Blade for the clockwise rotors (seen from above) of a 150 g toy quadcopter.

Each rotor has two blades and should lift 60 gf at 8,400 rpm on 5.5 mN m. They hinge freely, so that they fold and give way when they hit something; children will fly this into walls and fingers.

Interfaces, with heights from the hub's deck:
- hinge pin 2 mm thick, 5.4 mm from the shaft axis;
- a gap 1.65 mm high between deck and cap, which reach 8 and 8.8 mm from the shaft axis;
- a round boss in the middle of the hub, 2.8 mm in radius, its lower edge chamfered 0.8 mm;
- a motor housing whose top is 6 mm below the deck, out to 18.5 mm from the shaft.

The rotor may reach 60 mm from its axis. Quantity: 800,000 a year.

Polypropylene suits a blade that strikes things: it bends and recovers. Moulding gives the twisted form at no extra cost.

I take a tip radius of 54.8 mm. The chord is widest, about 18 mm, between 23 and 30 mm out, where the pitch is also near its peak of 25 degrees; it falls to 16.5 at the tip. Further in, the blade is narrower and flatter, and in flight clears the motor housing by about 3 mm. The leading edge is round, and the trailing edge ends in a 0.5 mm land so that the melt fills it.

The eye is 5 mm across and 1.5 mm thick, with a 2.2 mm hole, so it swings freely. Its 0.15 mm of end play lets the blade tip by 1.7 degrees, and I add that to the pitch, with a little for twist.

At full speed 0.6 g, centred 29 mm out, pulls 13.5 N. Beside the hole 4.2 mm² carries it, at about 3 MPa.

The model, in FreeCAD:

```python
"""Blade CW. The origin lies on the axis of the hinge pin, at half the eye's thickness: 5.4 mm from the shaft axis and, with the end play shared evenly, 0.825 mm above the hub's deck.
x points to the tip and z up. The radii that begin the BLADE_ROWS are measured from the shaft axis."""

import math
import FreeCAD as App
import Part
from FreeCAD import Vector

BLADE_PIN_X = 5.4
BLADE_PIN_D = 2
BLADE_PLAY = 0.1
BLADE_ROOT_T, BLADE_ROOT_W, BLADE_ROOT_L = 1.5, 5, 4.6
ROTOR_R = 54.8
BLADE_ROWS = [(8.6, 2.3, -2.3, 0, 0.03, 1.4, 1.2), (12.5, 3.3, -4, 12, 0.15, 1.6, 0.9), (17, 5, -7.6, 24, 0.6, 1.5, 0.82), (23, 6, -10.6, 25, 0.9, 1.35, 0.82), (30, 6, -11, 22.5, 0.9, 1.25, 0.82),
              (37, 5.4, -9.8, 20.5, 0.8, 1.15, 0.8), (44, 4.4, -8, 18.5, 0.6, 1.05, 0.8), (50, 2.8, -6.5, 17.5, 0.4, 0.95, 0.8), (ROTOR_R, 0, -4.8, 16.5, 0.1, 0.85, 0.8)]
AEROFOIL = [(0, 0), (0.12, 0.72), (0.3, 1), (0.65, 0.62), (1, 0)]  # share of the way from the round nose to the bevel, share of the swell
TRAILING_BEVEL, TRAILING_LAND = 1.2, 0.5


def camber_point(row, share):
    """The middle of a blade's section, at this share of the chord from its nose."""
    _, lead, trail, pitch, camber = row[:5]
    y = lead + share * (trail - lead)
    return y, y * math.tan(math.radians(pitch)) + 4 * camber * share * (1 - share)


def make_blade_ccw():
    sections = []
    for row in BLADE_ROWS:
        radius, lead, trail, pitch, _, thick, edge = row
        x = radius - BLADE_PIN_X
        chord = (lead - trail) / math.cos(math.radians(pitch))
        nose, bevel = edge / 2 / chord, 1 - TRAILING_BEVEL / chord
        middle = [(*camber_point(row, nose + share * (bevel - nose)), edge + swell * (thick - edge)) for share, swell in AEROFOIL]
        upper, lower = ([Vector(x, y, z + way * t / 2) for y, z, t in middle] for way in (1, -1))
        end_y, end_z = camber_point(row, 1)
        upper_curve, lower_curve = Part.BSplineCurve(), Part.BSplineCurve()
        upper_curve.interpolate(upper)
        lower_curve.interpolate(lower)
        trailing = Part.makePolygon([upper[-1], Vector(x, end_y, end_z + TRAILING_LAND / 2), Vector(x, end_y, end_z - TRAILING_LAND / 2), lower[-1]])
        nose_arc = Part.Arc(lower[0], Vector(x, *camber_point(row, 0)), upper[0])
        sections.append(Part.Wire([upper_curve.toShape(), *trailing.Edges, lower_curve.toShape(), nose_arc.toShape()]))
    blade = Part.makeLoft(sections, True, False, False, 8)

    r, bottom = BLADE_ROOT_W / 2, -BLADE_ROOT_T / 2
    eye = Part.Arc(Vector(0, r, bottom), Vector(-r, 0, bottom), Vector(0, -r, bottom)).toShape()
    sides = Part.makePolygon([Vector(0, -r, bottom), Vector(BLADE_ROOT_L, -r, bottom), Vector(BLADE_ROOT_L, r, bottom), Vector(0, r, bottom)])
    root = Part.Face(Part.Wire([eye, *sides.Edges])).extrude(Vector(0, 0, BLADE_ROOT_T))
    root = root.cut(Part.makeCylinder(BLADE_PIN_D / 2 + BLADE_PLAY, BLADE_ROOT_T + 2, Vector(0, 0, bottom - 1)))
    return blade.fuse(root).removeSplitter()


def make_blade_cw():
    return make_blade_ccw().mirror(Vector(0, 0, 0), Vector(0, 1, 0))


result = make_blade_cw()
Part.show(result)
```
